The back of a toy figure's body closes over its joints and carries a short round tail. Weight is wanted here, to balance a large head.

Heights are from the soles, and x from the middle.

- Front half: meets this part on a flat seam. At height 57.6 it has a boss with a spigot 4.1 mm wide and 0.3 high, and a hole 5.3 mm deep for an M2 x 6 screw with a 3.8 mm head, driven from this side.
- Joint liner inside: follows this part's inner face, with 11.4 mm hip spheres at x ±13, height 38.6. A gate stub stands 0.5 mm high on its roof at x -10. It shows at each waist within (8.6, 56.8), (15.3, 60.4), (23, 61.6), (23, 54).
- Clear 6 mm shoulder studs at height 67.3, a 5 mm neck stem, and 4 mm leg stems swinging 25° fore and aft, 15° outward and 1° inward.
- Stay below height 75, where the head sweeps.
- Limb pulls of 70 N, shared with the front half.
- Yearly need: 50,000.

One screw has to hold this half, so its well comes first. The head sits on a floor 1.3 mm behind the seam, which puts 4.7 mm of a 6 mm screw past the seam. The well is 4.3 mm wide at the floor and widens outward. About 1.1 mm of metal surrounds it there. A 4.4 mm socket, 0.3 mm deep, takes the front boss's spigot.

Zinc gives the weight, and die casting suits 50,000 a year. The shell is 1.2 mm thick and drafted 2°. Under the thighs it is thinner: they are cut flat 5.9 mm below the hip centres, and their hollow has a radius of 5.7 mm, so by the seam about 0.7 mm is left at the inner edge of each leg slot. A cut at 5.4 mm would leave only about 0.2 mm there, and so thin a lip fills badly and can be sharp. The front half's designer is asked for the same 5.9 mm, since its thighs continue these: at 5.4 mm they would keep the thin lip and leave a step of 0.5 mm at the seam.

The tail is a dome of 4 mm radius on a shank that widens toward the body. It has no neck, so it leaves the die without a slide. It is hollow with the same 1.2 mm wall, which avoids a thick lump that would cool late.

Shoulder plates, nape and spine plate are raised by 0.5 mm. The sunk vents and dimples are only 0.3 mm deep and leave 0.9 mm.

The model, in CadQuery:

```python
"""Rear torso."""

import math
import cadquery as cq

zinc_draft = 2
shut_draft = 4  # where the halves of a tool shut on each other
vestige = 0.5  # the room that a gate's stub needs
play = 0.1
line_depth = 0.3
large_clear = 2.2
large_boss = 4.2
well_floor = 1.3
boss_step = 0.3
hip_z = 38.6
shoulder_z = 67.3
hip_x = 13
hip_pitch = 25
hip_out = 15
hip_in = 1
neck_stem = 5
zinc_wall = 1.2
gate_notch = 3.6  # radius of the round hollow that clears the stub of the liner's gate
torso_rows = [(z, -w, w, d, n) for z, w, d, n in (
    (36.9, 6, 3.5, 2.3), (37.9, 11, 7.8, 2.3), (40.5, 15.6, 11.8, 2.3), (44.5, 18.7, 14.2, 2.3), (50, 20.3, 15.2, 2.3), (55, 20.3, 15.3, 2.3),
    (61, 19, 14.8, 2.4), (67, 17.3, 13.7, 2.7), (71.5, 16.6, 12.3, 2.8), (74, 15.4, 10.2, 2.7), (74.9, 13, 7.4, 2.6))]
thigh_radius, thigh_drop, thigh_rise = 6.9, 5.9, 8  # the drop leaves 0.7 of zinc at the inner edges of the leg slots
leg_stem = 4
torso_screw_z, torso_well = 57.6, 5
tail_z, tail_y, tail_radius = 42.6, 15.4, 4
waist_window = [(8.6, 56.8), (15.3, 60.4), (23, 61.6), (23, 54)]
shoulder_blade = [(4.4, 58.2), (8.2, 57.3), (14.8, 61), (6.6, 69.6), (4.4, 67)]
back_vent = [(6.4, 55.4), (12.4, 53), (12.2, 49.8), (6.2, 52.8)]
nape = [(0, 68), (3.6, 73.6), (-3.6, 73.6)]
spine_plate, spine_z = (7, 11), 55.6
spine_radius = 3
spine_dimples, dimple_size = (62, 65), (5.6, 2)
relief = 0.5
stud_d = 6
stud_ring_x = 10


def sin(degrees):
    return math.sin(math.radians(degrees))


def cos(degrees):
    return math.cos(math.radians(degrees))


def tan(degrees):
    return math.tan(math.radians(degrees))


def polar(radius, degrees):
    return radius * cos(degrees), radius * sin(degrees)


def full_circle(degrees, fullness):
    """A point of the unit circle at fullness 2, and of nearly a square at 8."""
    return polar((abs(cos(degrees)) ** fullness + abs(sin(degrees)) ** fullness) ** (-1 / fullness), degrees)


def faired(rows, steps=16):
    """Many rows, on curves that pass through the given ones and never overshoot them."""
    runs = [math.hypot(b[0] - a[0], max(abs(v - u) for u, v in zip(a[1:4], b[1:4]))) for a, b in zip(rows, rows[1:])]
    rates = [[(v - u) / h for u, v in zip(a, b)] for a, b, h in zip(rows, rows[1:], runs)]
    slopes = [rates[0], *([2 * p * q / (p + q) if p * q > 0 else 0 for p, q in zip(a, b)] for a, b in zip(rates, rates[1:])), rates[-1]]
    return [tuple((1 + 2 * t) * (1 - t) ** 2 * a + t * (1 - t) ** 2 * h * p + t * t * (3 - 2 * t) * b + t * t * (t - 1) * h * q
                  for a, b, p, q in zip(rows[k], rows[k + 1], slopes[k], slopes[k + 1]))
            for k, h in enumerate(runs) for t in (i / steps for i in range(steps))] + [rows[-1]]


def interpolated(keys, values, key):
    k = min(max(sum(other <= key for other in keys), 1), len(keys) - 1)
    t = (key - keys[k - 1]) / (keys[k] - keys[k - 1])
    return tuple(a + (b - a) * t for a, b in zip(values[k - 1], values[k]))


def spaced(points, count):
    """So many points at even steps along a dense line of them."""
    run = [0]
    for a, b in zip(points, points[1:]):
        run.append(run[-1] + math.dist(a[:4], b[:4]))
    return [interpolated(run, points, run[-1] * k / (count - 1)) for k in range(count)]


def shrunk(rows, inset):
    """The rows of the surface that lies that far inside."""
    profiles = []
    for column, inward in ((1, 1), (2, -1), (3, -1)):
        line = []
        for before, row, after in zip([rows[0], *rows], rows, [*rows[1:], rows[-1]]):
            rise, shift = after[0] - before[0], after[column] - before[column]
            step = inward * inset / math.hypot(rise, shift)
            if not line or row[0] - shift * step > line[-1][0]:
                line.append((row[0] - shift * step, row[column] + rise * step, row[4]))
        profiles.append(line)
    low, high = max(rows[0][0] + inset, *(p[0][0] for p in profiles)), min(rows[-1][0] - inset, *(p[-1][0] for p in profiles))
    keys = [[point[0] for point in p] for p in profiles]
    found = [[interpolated(k, p, low + (high - low) * (1 - cos(turn)) / 2) for k, p in zip(keys, profiles)] for turn in range(181)]
    return [(a[0], a[1], b[1], c[1], c[2]) for a, b, c in found]


def sculpted(rows, inset, lean):
    """Half of a smooth body, on one side of its seam, lofted through rows along z and drafted all round."""
    rows = faired(rows)
    rows = spaced(shrunk(rows, inset) if inset else rows, 22)
    middle, half_height, past, wires = (rows[0][0] + rows[-1][0]) / 2, (rows[-1][0] - rows[0][0]) / 2, 0.3, []
    for z, x0, x1, depth, fullness in rows:
        fine = []
        for turn in range(181):
            across, out = full_circle(turn, fullness)
            y = (depth + past) * out - past
            fine.append(((x0 + x1) / 2 + across * ((x1 - x0) / 2 - y * tan(lean)), -y, z - y * tan(lean) * (z - middle) / half_height))
        points = [cq.Vector(*p) for p in spaced(fine, 21)]
        step = (points[1] - points[0]).Length
        ways = [(cq.Vector(*fine[b]) - cq.Vector(*fine[a])).normalized() * step for a, b in ((0, 1), (-2, -1))]
        wires.append(cq.Wire.assembleEdges([
            cq.Edge.makeSpline(points, tangents=ways, parameters=list(range(21)), scale=False),
            cq.Edge.makeLine(points[-1], points[0])]))
    return cq.Workplane(obj=cq.Solid.makeLoft(wires)).intersect(one_side())


def torso_skin(inset=0):
    return sculpted(torso_rows, inset, zinc_draft)


def one_side():
    return cq.Workplane("XY").box(400, 100, 400).translate((0, -50, 0))


def pin(x, z, d, start, end, taper):
    """A round feature, d across at start, that narrows toward end (widens, if taper is negative)."""
    length = end - start
    way = cq.Plane(origin=(x, -start, z), xDir=(0.6, 0, 0.8), normal=(0, -1, 0))
    return cq.Workplane(obj=cq.Solid.makeCone(d / 2, d / 2 - length * tan(taper), length).moved(way.location))


def pad(outline, start, end, taper):
    """The same for any outline in x and z."""
    far = outline.offset2D(-abs(end - start) * tan(taper), "intersection")[0]
    return cq.Workplane(obj=cq.Solid.makeLoft(
        [outline.moved(cq.Location((0, -start, 0))), far.moved(cq.Location((0, -end, 0)))], True))


def polygon(corners, flip=1):
    return cq.Wire.makePolygon([cq.Vector(flip * x, 0, z) for x, z in corners], close=True)


def thighs(inset=0):
    radius = thigh_radius - inset
    bodies = []
    for s in (1, -1):
        profile = cq.Workplane("YZ", origin=(s * hip_x, 0.25, hip_z))
        if inset:
            profile = profile.moveTo(0, -radius)
        else:
            profile = profile.moveTo(0, -thigh_drop).lineTo(math.sqrt(radius ** 2 - (thigh_drop - 0.15) ** 2), 0.15 - thigh_drop)
        bodies.append(
            profile.threePointArc(polar(radius, -20), polar(radius, 8))
            .lineTo(radius - 1.2, thigh_rise)
            .lineTo(0, thigh_rise)
            .close()
            .revolve(360, (0, 0), (0, 1))
            .intersect(one_side()))
    return bodies


def tail(inset=0):
    """A dome with a shank behind it."""
    radius, root = tail_radius - inset, 7 + inset
    return (
        cq.Workplane(cq.Plane(origin=(0, -tail_y, tail_z), xDir=(0.6, 0, 0.8), normal=(0.8, 0, -0.6)))
        .moveTo(0, -root)
        .lineTo(radius * cos(zinc_draft) + (root + radius * sin(zinc_draft)) * tan(zinc_draft), -root)
        .lineTo(*polar(radius, zinc_draft))
        .threePointArc(polar(radius, 45), (0, radius))
        .close()
        .revolve(360, (0, 0), (0, 1))
    )


def hip_slots(grow, taper):
    """The room that each leg's stem sweeps. In the liner its walls are the hip's stops; in the castings they stand clear, and widen toward the seam."""
    def outline(s, drop):
        outer, inner, end = (leg_stem / 2 / cos(angle) + drop * tan(angle) + grow for angle in (hip_out, hip_in, hip_pitch))
        flare = 2 * end * tan(taper)
        corners = [(outer, end), (-inner, end), (-inner - flare, -end), (outer + flare, -end)]
        return cq.Wire.makePolygon([cq.Vector(s * (hip_x + x), -y, hip_z - drop) for x, y in corners], close=True)
    return [cq.Workplane(obj=cq.Solid.makeLoft([outline(s, drop) for drop in (0.5, 8)], True)) for s in (1, -1)]


def waist_windows():
    return [pad(polygon(waist_window, s), 0, 18, -1) for s in (1, -1)]


def torso_screw_well():
    return [pin(0, torso_screw_z, torso_well - 0.7, well_floor, 18, -1.5), pin(0, torso_screw_z, large_clear, -3, well_floor, -1.5)]


def torso_seats():
    neck = cq.Workplane("YX", origin=(0, 0, 76)).circle((neck_stem + 0.4) / 2).extrude(6)
    shoulders = [cq.Workplane("YZ", origin=(s * 15, 0, shoulder_z)).circle((stud_d + 0.4) / 2).extrude(s * 4) for s in (1, -1)]
    return [*hip_slots(play, shut_draft), neck, *shoulders]


def torso_room():
    room = torso_skin(zinc_wall)
    for thigh in thighs(zinc_wall):
        room = room.union(thigh)
    return room


def gate_relief():
    """A hollow under the casting's roof, for the stub of the liner's gate."""
    top = torso_rows[-1][0] - zinc_wall - play + vestige
    return pin(-stud_ring_x, top - gate_notch, 2 * gate_notch, 0, gate_notch / 2, zinc_draft)


def make_rear_torso():
    spine = (
        cq.Workplane("XZ", origin=(0, 0, spine_z))
        .rect(spine_plate[0] - 2 * spine_radius, spine_plate[1] - 2 * spine_radius)
        .offset2D(spine_radius)
        .val()
    )
    plates = [polygon(shoulder_blade, 1), polygon(shoulder_blade, -1), polygon(nape), spine]
    dimples = [cq.Workplane("XZ", origin=(0, 0, z)).slot2D(*dimple_size).val() for z in spine_dimples]
    dents = [polygon(back_vent, 1), polygon(back_vent, -1), *dimples]

    casting = torso_skin()
    raised = torso_skin(-relief)
    for outline in plates:
        casting = casting.union(pad(outline, 17, 3, -zinc_draft).intersect(raised))
    sunk = torso_skin(line_depth)
    for outline in dents:
        casting = casting.cut(pad(outline, 10, 17, -zinc_draft).cut(sunk))
    for body in (*thighs(), tail()):
        casting = casting.union(body)
    casting = casting.cut(torso_room().union(tail(zinc_wall)).cut(pin(0, torso_screw_z, torso_well + 1.5, 0, 16, -1.5)))
    boss_seat = pin(0, torso_screw_z, large_boss + 2 * play, 0, boss_step, zinc_draft)
    for cutter in (*waist_windows(), *torso_screw_well(), *torso_seats(), gate_relief(), boss_seat):
        casting = casting.cut(cutter)
    return casting


result = make_rear_torso()
```
